This is the frame of a hand-cranked 300 mm rotary table for milling machines, used flat or standing on one side face. Heights are from the sole, other distances from the table's axis.

- The table's underside bears at 85 mm height, between 125 and 140 mm radius. Its 54.98 mm journal points down, held by a 76 mm nut that must stay above the sole.
- A 187 mm worm wheel turns between 39 and 59 mm height, with its lower edge just dipping in oil.
- A 50 mm worm carrier lies parallel to the sole, 105 mm off the axis and 43 mm up. Its flange seats 180 mm out; its lock screw and oiler enter from above.
- The carrier's M6 stop screw enters from the side face's direction, 169 mm out and 33 mm up.
- The wall opposite the carrier's mouth takes an M16x1.5 sight glass, 40 mm up at the oil's level, and an M10x1 filler and drain. A pointer for the table's degree scale sits on the mouth's side, on two M4 screws 17 mm apart.
- Two opposite M12 clamp screws stand at 165 mm radius.
- The side face is 195 mm from the axis. Both feet take 16 mm keys and M16 bolts.
- Loads: 2,500 N flat, 1,250 N upright.
- Coolant and chips outside; 600 a year.

The body needs mass, damping and an enclosed oil space, so it is sand-cast iron with 1 to 2 degrees of draft and at least 3 mm of stock on the land and side face.

The sump is a ring, 250 mm across at the top, around a central boss. The boss gives the journal a 55 mm bore about 60 mm long. An 84 mm recess, 25 mm deep in the sole, hides the nut. The land has a closed oil groove 1 mm deep.

The side wall is 29 mm thick at the bolt slots and scooped back between them. Two hollows, 66 mm deep from below, lighten the heavy corners.

The carrier's bore is 50 mm at its seat and 52 mm nearer the mouth, where the lock screw and oiler holes break in. A seal can then pass their edges untouched. Each clamp pad has a 1.5 mm step that keeps its block square.

CAD program (build123d, mm):

```python
"""Body."""

from math import cos, radians, tan
from build123d import *

DRAFT = 1
STOCK = 3
LEAD_IN = 0.7
SLIP = 0.1
TABLE_D = 300
LAND_Z = 85
LAND_OIL_R = 132.5
JOURNAL_D = 55
RECESS_D = 84
RECESS_H = 25
HALF_W, FACE_Y, FACE_H, DECK_Z, WALL, SCOOP_R = 152, -195, 131, 84.5, 29, 182
BASE_R, BASE_H, LUG_W, LUG_Y, LUG_BOSS_W, LUG_BOSS_H, LUG_SLOT_Y = 165, 20, 148, 198, 36, 26, 185
BOLT_SLOT_W, BOLT_SLOT_L, BOLT_SLOT_X, BOLT_SLOT_Z = 18, 47, 106.5, 109.5  # for M16 T-bolts
PANEL_W, PANEL_Z, PANEL_DEPTH, RIB_W = 258, (23, 104), 3, 27
POCKET_W, POCKET_Z, POCKET_DEPTH, POCKET_PAD_W = 172, 60, 30, 40
KEYWAY_W, KEYWAY_DEPTH, KEY_SCREW_M, KEY_HOLES_Z = 16, 5, 5, (17, 116)  # for 16 mm locating keys; the upper hole is tapped through
SOLE_KEYS_Y, SOLE_KEY_L = (-150, 145), 44
SUMP_D, SUMP_Z, BOSS_D, SLEEVE_DRILL, SLEEVE_DRILL_L, SLEEVE_SEAT_L = 250, 14, 102, 49.5, 200, 132
CORNER_X, CORNER_W, CORNER_Y, CORNER_L, CORNER_H = 118, 36, -179, (36, 69), 66  # cored out from below
LAND_OIL_W, LAND_OIL_DEPTH = 3.5, 1  # a closed ring that keeps its oil
GLASS_PORT, FILLER_PORT, DRAIN_PORT = (-30, 40), (0, 68), (-85, 19)  # y and z in the far wall
PORTS = ([GLASS_PORT], 16, 1.5, 12, 38, 24), ([FILLER_PORT, DRAIN_PORT], 10, 1, 12, 72, 16)  # thread, pitch, tapped, drilled, spot face
NOSE_Y, NOSE_AT, NOSE_RADII = (-149, -57), 180, (26, 38)
OILER_AT, OILER_Y, LOCK_AT, LOCK_Y = 133, -110, 156, -108
SLEEVE_Y = -105
SLEEVE_Z = 43
SLEEVE_D = 50
MOUTH_D, MOUTH_AT = 52, 122  # the bore is wider where holes break in, so that the O-ring passes them untouched
STOP_AT, STOP_Z = 169, 33
FLANGE_PCD = 71
CLAMP_ANGLES, CLAMP_R, PAD_R, PAD_Z = (165, -15), 165, 186, 56
BLOCK_W = 48
HEEL_R = 182
HEEL_DROP = 1.5
POINTER_Y, POINTER_Z, POINTER_AT, POINTER_PITCH, POINTER_SEAT_W, POINTER_SEAT_Z = -21, 69, 150, 17, 38, 60


def drill(d, depth, at, way):
    """Cuts a hole from a point along a direction."""
    add(Solid.make_cylinder(d / 2, depth, Plane(at, z_dir=way)), mode=Mode.SUBTRACT)


def drafted(outline, z0, z1, edge=0, draft=DRAFT):
    """A cast lump that narrows upward, with a rounded top edge."""
    with BuildPart() as lump:
        with BuildSketch(Plane.XY.offset(z0)):
            add(outline)
        extrude(amount=z1 - z0, taper=draft)
        if edge:
            fillet(lump.edges().group_by(Axis.Z)[-1], edge)
    return lump.part


def on_nose():
    """The mouth of the sleeve's bore."""
    return Pos(-NOSE_AT, SLEEVE_Y, SLEEVE_Z) * Rot(Y=-90)


def on_wall(y, z):
    """A spot face on the far wall."""
    return Pos(HALF_W - 3, y, z) * Rot(Y=90)


def body_casting():
    """The body's outer form and sump, with stock on the machined faces except the sole, where the pattern must add it."""
    front, lean, top = FACE_Y - 2 * STOCK, DECK_Z * tan(radians(DRAFT)), LAND_Z + STOCK
    with BuildSketch() as drum:
        Circle(HALF_W)
        Rectangle(2 * HALF_W, -front, align=(Align.CENTER, Align.MAX))
    with BuildSketch() as wall:
        with Locations((0, FACE_Y + WALL)):
            Rectangle(2 * (HALF_W - lean), WALL + 2 * STOCK - lean, align=(Align.CENTER, Align.MAX))
        Circle(SCOOP_R, mode=Mode.SUBTRACT)
        fillet(wall.vertices().filter_by_position(Axis.X, -BOLT_SLOT_X, BOLT_SLOT_X), 50)
    with BuildPart() as pad:
        with BuildSketch(Plane.XY.offset(PAD_Z)) as plan:
            with Locations((SUMP_D / 2, 0)):
                Rectangle(PAD_R, BLOCK_W + 2, align=(Align.MIN, Align.CENTER))
            Circle(PAD_R + 1, mode=Mode.INTERSECT)
            fillet(plan.vertices().group_by(Axis.X)[1], 5)
        extrude(amount=FACE_H - PAD_Z, taper=DRAFT)
        fillet(pad.edges().group_by(Axis.Z)[0], 4)
    pads = [Rot(Z=a) * pad.part for a in CLAMP_ANGLES]
    with BuildPart() as housing:
        with BuildSketch(Plane.YZ) as arch:
            with Locations((sum(NOSE_Y) / 2, 0)):
                Trapezoid(NOSE_Y[1] - NOSE_Y[0], DECK_Z, 90 - DRAFT, align=(Align.CENTER, Align.MIN))
            for side, radius in zip((0, -1), NOSE_RADII):
                fillet(arch.vertices().group_by(Axis.Y)[-1].sort_by(Axis.X)[side], radius)
        extrude(amount=-NOSE_AT - 2 * STOCK)
        split(bisect_by=Plane.YZ.offset(-NOSE_AT - STOCK - 1).rotated((0, DRAFT, 0)))
        add(drafted(drum.sketch, 0, FACE_H))
        fillet([e for e in housing.edges(Select.NEW) if e.center().Z > 1], 8)
        add(pads)
        fillet([e for e in housing.edges(Select.NEW) if e.center().Z < FACE_H - 1], 3)
        split(bisect_by=Plane.XY.offset(DECK_Z), keep=Keep.BOTTOM)
        add(drafted(wall.sketch, DECK_Z, FACE_H, 2))
        fillet(housing.edges().filter_by_position(Axis.Z, DECK_Z - 0.1, DECK_Z + 0.1).filter_by_position(Axis.Y, FACE_Y, FACE_Y + WALL + 0.1), 5)
    with BuildPart() as foot:
        with BuildSketch(mode=Mode.PRIVATE) as base:
            Circle(BASE_R)
            Rectangle(LUG_W, LUG_Y, align=(Align.CENTER, Align.MIN))
            fillet(base.vertices().filter_by_position(Axis.Y, 1, LUG_Y), 10)
        add([drafted(base.sketch, 0, BASE_H, 4), Solid.make_cylinder(HALF_W - 1, 2 * BASE_H)])
        fillet(foot.faces().filter_by(Plane.XY).sort_by(Axis.Z)[1].inner_wires()[0].edges(), 6)
    with BuildPart() as lug_boss:
        with BuildSketch(mode=Mode.PRIVATE) as horseshoe:
            with Locations((0, LUG_Y)):
                SlotCenterToCenter(2 * (LUG_Y - LUG_SLOT_Y), LUG_BOSS_W, rotation=90)
        with Locations((0, LUG_Y, BASE_H / 2)):
            Box(2 * LUG_BOSS_W, 2 * LUG_BOSS_W, BASE_H)
        add(drafted(horseshoe.sketch, 0, LUG_BOSS_H + STOCK))
        fillet(lug_boss.faces().filter_by(Plane.XY).sort_by(Axis.Z)[1].inner_wires()[0].edges(), 3)
        add(drafted(Pos(0, LUG_Y - LUG_BOSS_W) * Face.make_rect(LUG_BOSS_W + 7, 2 * LUG_BOSS_W), 0, FACE_H), mode=Mode.INTERSECT)
    with BuildPart() as casting:
        add([housing.part, foot.part, lug_boss.part, drafted(Face(Wire.make_circle(TABLE_D / 2)), DECK_Z, top)])
        add([lump.split(Plane.XY.offset(top), Keep.BOTTOM) for lump in pads])
        with BuildSketch(Plane.XZ) as sump:
            with Locations(((SUMP_D + BOSS_D) / 4, top)):
                Trapezoid((SUMP_D - BOSS_D) / 2, top - SUMP_Z, 90 - 2 * DRAFT, rotation=180, align=(Align.CENTER, Align.MIN))
            fillet(sump.vertices().group_by(Axis.Y)[0], 6)
        revolve(axis=Axis.Z, mode=Mode.SUBTRACT)
    return casting.part


def upright_pockets():
    """The relief and the clamping pocket that a core leaves in the upright face."""
    face = Plane((0, FACE_Y - 3 * STOCK, 0), (-1, 0, 0), (0, 1, 0))
    with BuildPart() as room:
        for width, top, depth, edge in ((POCKET_W, POCKET_Z, POCKET_DEPTH, 3), (PANEL_W, PANEL_Z[1], PANEL_DEPTH, 2)):
            with BuildSketch(mode=Mode.PRIVATE) as outline:
                with Locations((0, PANEL_Z[0])):
                    Rectangle(width, top - PANEL_Z[0], align=(Align.CENTER, Align.MIN))
                    Trapezoid(POCKET_PAD_W + 10, LUG_BOSS_H - PANEL_Z[0], 30, align=(Align.CENTER, Align.MIN), mode=Mode.SUBTRACT)
                fillet(outline.vertices(), 5)
                with Locations((0, POCKET_Z)):
                    Rectangle(RIB_W, FACE_H, align=(Align.CENTER, Align.MIN), mode=Mode.SUBTRACT)
            add(face * drafted(outline.sketch, 0, depth + 3 * STOCK, edge))
    return room.part


def corner_pockets():
    """Outlines, on the sole, of the hollows in the two heavy corners."""
    with BuildSketch() as plan:
        for x, length in zip((-CORNER_X, CORNER_X), CORNER_L):
            with Locations((x, CORNER_Y + length / 2)):
                RectangleRounded(CORNER_W, length, 9)
    return plan.faces()


upright = Plane.XZ.offset(-FACE_Y)
with BuildPart() as body:
    add(body_casting())
    add([upright_pockets(), *(drafted(plan, 0, CORNER_H, 5) for plan in corner_pockets())], mode=Mode.SUBTRACT)
    split(bisect_by=upright, keep=Keep.BOTTOM)
    drill(2 * HALF_W, FACE_H, (0, 0, LAND_Z), (0, 0, 1))  # land
    with BuildSketch(Plane.XZ):
        with Locations((LAND_OIL_R, LAND_Z)):
            Rectangle(LAND_OIL_W, 2 * LAND_OIL_DEPTH)
    revolve(axis=Axis.Z, mode=Mode.SUBTRACT)
    with Locations([Rot(Z=a) for a in CLAMP_ANGLES]):
        drill(2 * BLOCK_W, FACE_H, (CLAMP_R, 0, LAND_Z), (0, 0, 1))
        drill(12, LAND_Z - PAD_Z, (CLAMP_R, 0, LAND_Z), (0, 0, -1))
        with Locations((HEEL_R - SLIP, 0, LAND_Z - HEEL_DROP)):  # this step keeps the block square and off the scale
            Box(BLOCK_W, 2 * BLOCK_W, STOCK, align=(Align.MIN, Align.CENTER, Align.MIN), mode=Mode.SUBTRACT)
    drill(BLOCK_W, STOCK, (0, LUG_SLOT_Y, LUG_BOSS_H), (0, 0, 1))
    with Locations((0, 0, LAND_Z)):
        CounterSinkHole(JOURNAL_D / 2, JOURNAL_D / 2 + LEAD_IN, LAND_Z, 60)
    drill(RECESS_D, RECESS_H, (0, 0, 0), (0, 0, 1))
    with Locations((-NOSE_AT, sum(NOSE_Y) / 2, 0)):  # worm housing
        Box(3 * STOCK, NOSE_Y[1] - NOSE_Y[0] + 2, 2 * FACE_H, align=(Align.MAX, Align.CENTER, Align.CENTER), mode=Mode.SUBTRACT)
    with Locations(on_nose()):
        drill(SLEEVE_DRILL, SLEEVE_DRILL_L, (0, 0, 0), (0, 0, -1))
        drill(SLEEVE_D, SLEEVE_SEAT_L, (0, 0, 0), (0, 0, -1))
        drill(MOUTH_D, NOSE_AT - MOUTH_AT, (0, 0, 0), (0, 0, -1))
        with Locations((0, 0, MOUTH_AT - NOSE_AT)):
            Cone(0, MOUTH_D / 2, MOUTH_D * cos(radians(30)), align=(Align.CENTER, Align.CENTER, Align.MAX), mode=Mode.SUBTRACT)
        with PolarLocations(FLANGE_PCD / 2, 4, 45):
            drill(5, 14, (0, 0, 0), (0, 0, -1))
    drill(12, LAND_Z - SLEEVE_Z, (-LOCK_AT, LOCK_Y, LAND_Z), (0, 0, -1))
    drill(10, LAND_Z - SLEEVE_Z, (-OILER_AT, OILER_Y, LAND_Z), (0, 0, -1))
    drill(6, SLEEVE_Y - NOSE_Y[0], (-STOP_AT, NOSE_Y[0], STOP_Z), (0, 1, 0))
    with BuildSketch(Plane.YZ.offset(-POINTER_AT)):  # pointer seat
        with Locations((POINTER_Y, POINTER_SEAT_Z)):
            RectangleRounded(POINTER_SEAT_W, LAND_Z, 6.4, align=(Align.CENTER, Align.MIN))
    extrude(amount=-STOCK, mode=Mode.SUBTRACT)
    for side in (-1, 1):
        drill(4, 11, (-POINTER_AT, POINTER_Y + side * POINTER_PITCH / 2, POINTER_Z), (1, 0, 0))
    with BuildSketch(upright):  # bolt slots and keyways
        with Locations((-BOLT_SLOT_X, BOLT_SLOT_Z), (BOLT_SLOT_X, BOLT_SLOT_Z)):
            SlotOverall(BOLT_SLOT_L, BOLT_SLOT_W)
    extrude(amount=-WALL, mode=Mode.SUBTRACT)
    with BuildSketch():
        with Locations((0, LUG_Y)):
            SlotCenterToCenter(2 * (LUG_Y - LUG_SLOT_Y), BOLT_SLOT_W, rotation=90)
        with Locations((0, FACE_Y)):
            Rectangle(KEYWAY_W, 2 * KEYWAY_DEPTH)
    extrude(amount=FACE_H, mode=Mode.SUBTRACT)
    with BuildSketch():
        with Locations([(0, y) for y in SOLE_KEYS_Y]):
            SlotOverall(SOLE_KEY_L, KEYWAY_W, rotation=90)
    extrude(amount=KEYWAY_DEPTH, mode=Mode.SUBTRACT)
    for z, y in zip(KEY_HOLES_Z, SOLE_KEYS_Y):
        drill(KEY_SCREW_M, 14, (0, FACE_Y + KEYWAY_DEPTH, z), (0, 1, 0))
        drill(KEY_SCREW_M, 14, (0, y, KEYWAY_DEPTH), (0, 0, 1))
    for ports, size, pitch, depth, through, seat in PORTS:
        with Locations([on_wall(*port) for port in ports]):
            drill(size - pitch, through, (0, 0, 0), (0, 0, -1))
            drill(size, depth, (0, 0, 0), (0, 0, -1))
            drill(seat, STOCK, (0, 0, 0), (0, 0, 1))

result = body.part
```
